This is the backbone of a 1.4 m humanoid robot, 400 a year, used indoors; from the waist joint's centre (x forward, y left, z up, mm) it stands on a 43 mm spigot with six M4 threads and a 3 mm dowel on a 28 mm circle. It carries three drive modules, 62 across and 60 long with 48 mm spigots and six M3 threads on a 56.5 circle: the neck's output faces up at (-18, 0, 296), the shoulders' face outward at (-27, ±129, 215), tilted up 4°, through 82 mm openings in the outer shells. A battery 99 wide, 177 high and 128 deep slides in from behind to x = -4, its floor at z = 28, latches into both sides at (x, z) = (-80, 117), and meets a 26 × 10 socket at z = 140 that must float 1 mm; a tray bolts on at x = 26 and the back shells at x = -96, all at y = ±57.5 and z = 50 or 145, and both shoulders can bend the waist with 100 N m.

One piece has to tie waist, neck, shoulders and battery together, so I make the battery's sleeve the structure. Investment casting in A356 gives the thin box, its ribs and the drums at once; only seats and holes are machined.

The sleeve's walls are 3.5 mm, with ribs standing 5 mm proud. The floor over the waist is 8 mm thick, because all bending enters there through six screws. If the joint pivots on the edge of its 43 mm seat, 100 N m pulls the furthest M4 with about 1.1 kN.

Each shoulder sits in an 80 mm drum, cut open fore and aft over a height of 64 mm, so the module goes in from the front. A tower carries the neck module.

The battery bottoms on two ledges, 5 mm wide and 4 thick. A crossbar 4.5 thick carries the socket in a 28 × 12 opening, which leaves the 1 mm of float all round.

The part in CadQuery (millimetres):

```python
"""Torso frame."""

import math
import cadquery as cq

GAP = 1  # between links that turn on each other
PILOT = 1.5  # depth to which an output flange enters its link
SEAT_STOCK, SEAT_PLAY = 0.5, 0.6  # cast on a module's seat and faced off; the faced round is so much wider than the module
LEAD = 0.4  # lead-in chamfer
CABLE_MOUTH = 19  # in the middle of each hub
FAR = 600  # beyond any piece
PITCH = {3: 0.5, 4: 0.7}  # ISO 261
CLEAR = {3: 3.4, 4: 4.5}  # ISO 273 medium
SUNK_HEAD = 2.24  # ISO 10642, in diameters

# The small joint module
DIA = 62
WALL = 3  # of the link that it is screwed to
FLANGE, SPIGOT = 43, 48
SCREW, CIRCLE = 3, 56.5
HUB_SCREW, HUB_CIRCLE, DOWEL = 4, 28, 3
NOSE = PILOT + GAP + WALL
CAST_NOSE = NOSE + SEAT_STOCK

NECK_AT = cq.Vector(-18, 0, 296)
SHOULDER_AT, SHOULDER_TILT = cq.Vector(-27, 129, 215), 4
TORSO_PARTING = SHOULDER_AT.x
SHOULDER_DRUM = 80
SLEEVE_HALF, SLEEVE_WALL, SLEEVE_FLOOR, SLEEVE_ROOF, FRAME_FRONT, FRAME_BACK, FRAME_TOP = 50, 3.5, 28, 206, 26, -96, 256
FRAME_FOOT = 8  # thickness of the frame's floor over the waist's hub, which takes the upper body's bending
TOWER = (-56, 19, -39, 39, 28)  # x, y, corner radius
FRAME_POST, TRAY_SCREWS, LOIN_SCREW, BACK_SCREW = 57.5, (50, 145), 50, 145
BATTERY_FRONT = -4
LATCH_AT = (-80, 117)
LATCH = 12
BATTERY_STOP, BATTERY_STOP_THICK = 5, 4  # a ledge down each side of the sleeve, on which the battery bottoms
BATTERY_SOCKET = (26, 10)
CROSSBAR_AT = cq.Vector(0, 0, 140)
CROSSBAR = (4.5, 24)
SOCKET_FLOAT = 1
SOCKET_SCREWS = 40
SHOULDER_SCREW = 4
ARM_LEAD_UP = 196

NECK_CASE = cq.Plane(NECK_AT, (1, 0, 0), (0, 0, 1))
tilt = math.radians(SHOULDER_TILT)
SHOULDER_CASES = [
    cq.Plane((SHOULDER_AT.x, hand * SHOULDER_AT.y, SHOULDER_AT.z), (1, 0, 0), (0, hand * math.cos(tilt), math.sin(tilt)))
    for hand in (1, -1)
]


def block(x0, x1, y0, y1, z0, z1):
    return cq.Workplane("XY").box(x1 - x0, y1 - y0, z1 - z0, centered=False).translate((x0, y0, z0))


def both_sides(half):
    """The corners of a symmetric outline from those at u >= 0."""
    return half + [(-u, v) for u, v in reversed(half)]


def along_x(corners, x0, x1):
    return cq.Workplane("YZ", origin=(x0, 0, 0)).polyline(corners).close().extrude(x1 - x0)


def revolved(profile):
    """A solid about z from points (radius, z)."""
    return cq.Workplane("XZ").polyline(profile).close().revolve(360, (0, 0), (0, 1))


def tapped(d, at, way, engaged):
    """A blind thread along x for a screw that enters so far."""
    depth = round(engaged + 1.6 * PITCH[d], 1)
    core, end = d - PITCH[d], depth + 1.6 * PITCH[d]
    side = [(0, 0), (0, d / 2), (depth, d / 2), (depth, core / 2), (end, core / 2), (end + 0.3 * core, 0)]
    return (
        cq.Workplane("XY", origin=at)
        .polyline([(way * x, r) for x, r in side])
        .close()
        .revolve(360, (0, 0), (1, 0))
    )


# The battery's ribbed sleeve, with a foot for the waist, a drum for each shoulder module and a tower for the neck's
side, roof, short = SLEEVE_HALF + SLEEVE_WALL, SLEEVE_ROOF + SLEEVE_WALL, TOWER[0] - 2
body = block(FRAME_BACK, FRAME_FRONT, -side, side, SLEEVE_FLOOR - 4, roof)
body = body.union(
    along_x(both_sides([(32, -PILOT), (side, 20), (side, FRAME_TOP)]), short, FRAME_FRONT)
    .edges("|X and <Z").fillet(6)
    .edges("|X and >Z").fillet(4)
)

x0, x1, y0, y1, radius = TOWER
body = body.union(
    block(x0, x1, y0, y1, FRAME_TOP - 2, NECK_AT.z - PILOT - GAP).edges("|Z").fillet(radius)
)

for z in (SLEEVE_FLOOR - 4, 96):
    body = body.union(block(FRAME_BACK, FRAME_FRONT, -side - 5, side + 5, z, z + 3))
body = body.union(block(TORSO_PARTING - 1.5, TORSO_PARTING + 1.5, -side - 5, side + 5, SLEEVE_FLOOR - 4, 174))

for z in TRAY_SCREWS:
    body = body.union(
        block(FRAME_BACK, FRAME_FRONT, -FRAME_POST - 4.5, FRAME_POST + 4.5, z - 4.6, z + 4.6).edges("|X").fillet(4)
    )

for case in SHOULDER_CASES:
    drum = cq.Workplane(case).workplane(offset=-PILOT - GAP).circle(SHOULDER_DRUM / 2).extrude(-80)
    body = body.union(drum.cut(block(-FAR, FAR, 1 - side, side - 1, 0, FAR)))

# Battery bay, with its stops and the crossbar that holds the socket
bay = along_x(
    both_sides([
        (30, FRAME_FOOT),
        (SLEEVE_HALF - 2, SLEEVE_FLOOR - 5),
        (SLEEVE_HALF - 8, SLEEVE_FLOOR - 4),
        (SLEEVE_HALF - 8, SLEEVE_FLOOR),
        (SLEEVE_HALF, SLEEVE_FLOOR),
        (SLEEVE_HALF, SLEEVE_ROOF),
    ]),
    FRAME_BACK - 1,
    FRAME_FRONT + 1,
).edges("|X and (<Z or >Z)").fillet(3)

stop = block(BATTERY_FRONT, BATTERY_FRONT + BATTERY_STOP_THICK,
             SLEEVE_HALF - BATTERY_STOP, SLEEVE_HALF + 1, SLEEVE_FLOOR - 1, SLEEVE_ROOF + 1)

(thick, high), (wide, tall) = CROSSBAR, BATTERY_SOCKET
x, z = CROSSBAR_AT.x, CROSSBAR_AT.z
socket = block(x - 1, x + thick + 1, -wide / 2 - SOCKET_FLOAT, wide / 2 + SOCKET_FLOAT,
               z - tall / 2 - SOCKET_FLOAT, z + tall / 2 + SOCKET_FLOAT).edges("|X").fillet(1)
socket_screws = (
    cq.Workplane("YZ", origin=(x - 1, 0, z))
    .pushPoints([(-SOCKET_SCREWS / 2, 0), (SOCKET_SCREWS / 2, 0)])
    .circle(SHOULDER_SCREW / 2 + SOCKET_FLOAT)
    .extrude(thick + 2)
)
crossbar = (
    block(x, x + thick, -SLEEVE_HALF - 1, SLEEVE_HALF + 1, z - high / 2, z + high / 2)
    .cut(socket)
    .cut(socket_screws)
)
body = body.cut(bay.cut(stop).cut(stop.mirror("XZ")).cut(crossbar))

# Room for the neck's module and the shoulders'
clear = DIA / 2 + 1
attic = along_x(
    both_sides([
        (SLEEVE_HALF, roof),
        (SLEEVE_HALF, FRAME_TOP - 4),
        (clear, FRAME_TOP - 4),
        (clear, NECK_AT.z - CAST_NOSE),
    ]),
    short - 1,
    FRAME_FRONT + 1,
).edges("|X and (not >Z)").fillet(3)
body = body.cut(attic)

for case in SHOULDER_CASES:
    window = cq.Workplane(case).workplane(offset=-CAST_NOSE).rect(120, 2 * clear).extrude(CAST_NOSE - 90)
    body = body.cut(window.cut(block(-FAR, FAR, -side, side, 0, FAR)))

# Notches for the leads
body = body.cut(block(FRAME_FRONT - 20, FRAME_FRONT + 30, -side - 1, side + 1, ARM_LEAD_UP - 6, ARM_LEAD_UP + 6))
body = body.cut(block(FRAME_FRONT - 18, FRAME_FRONT + 30, -6, 6, SLEEVE_ROOF - 1, roof + 1))

# Pilot, cable mouth, screw holes and dowel hole for the waist's output flange
body = body.cut(revolved([
    (0, -PILOT), (FLANGE / 2 + LEAD, -PILOT), (FLANGE / 2, LEAD - PILOT), (FLANGE / 2, 0), (0, 0),
]))
hub_holes = (
    cq.Workplane("XY", origin=(0, 0, -PILOT))
    .circle(CABLE_MOUTH / 2)
    .polarArray(HUB_CIRCLE / 2, 30, 360, 6)
    .circle(CLEAR[HUB_SCREW] / 2)
    .pushPoints([(-HUB_CIRCLE / 2, 0)])
    .circle(DOWEL / 2)
    .extrude(PILOT + FRAME_FOOT + 0.6)
)
body = body.cut(hub_holes)

# Faced seat, spigot hole and countersunk holes in each wall that carries a housing
face = -PILOT - GAP
seat = revolved([
    (0, face),
    (SPIGOT / 2 + LEAD, face),
    (SPIGOT / 2, face - LEAD),
    (SPIGOT / 2, -NOSE),
    ((DIA + SEAT_PLAY) / 2, -NOSE),
    ((DIA + SEAT_PLAY) / 2, -CAST_NOSE),
    (0, -CAST_NOSE),
])
for case in (NECK_CASE, *SHOULDER_CASES):
    body = body.cut(cq.Workplane(obj=seat.val().moved(case.location)))
    body = (
        body.copyWorkplane(cq.Workplane(case).workplane(offset=face))
        .polarArray(CIRCLE / 2, 0, 360, 6)
        .cskHole(CLEAR[SCREW], SUNK_HEAD * SCREW, 90, depth=WALL + SEAT_STOCK)
    )

# Threads in the posts
for hand in (1, -1):
    for z in TRAY_SCREWS:
        body = body.cut(tapped(4, (FRAME_FRONT, hand * FRAME_POST, z), -1, 8))
    body = body.cut(tapped(3, (FRAME_BACK, hand * FRAME_POST, LOIN_SCREW), 1, 8))
    body = body.cut(tapped(4, (FRAME_BACK, hand * FRAME_POST, BACK_SCREW), 1, 8))

# Latch holes through both sides of the sleeve
latch = (
    cq.Workplane("XZ", origin=(LATCH_AT[0], 0, LATCH_AT[1]))
    .circle(LATCH / 2)
    .extrude(side + 1, both=True)
)

result = body.cut(latch)
```
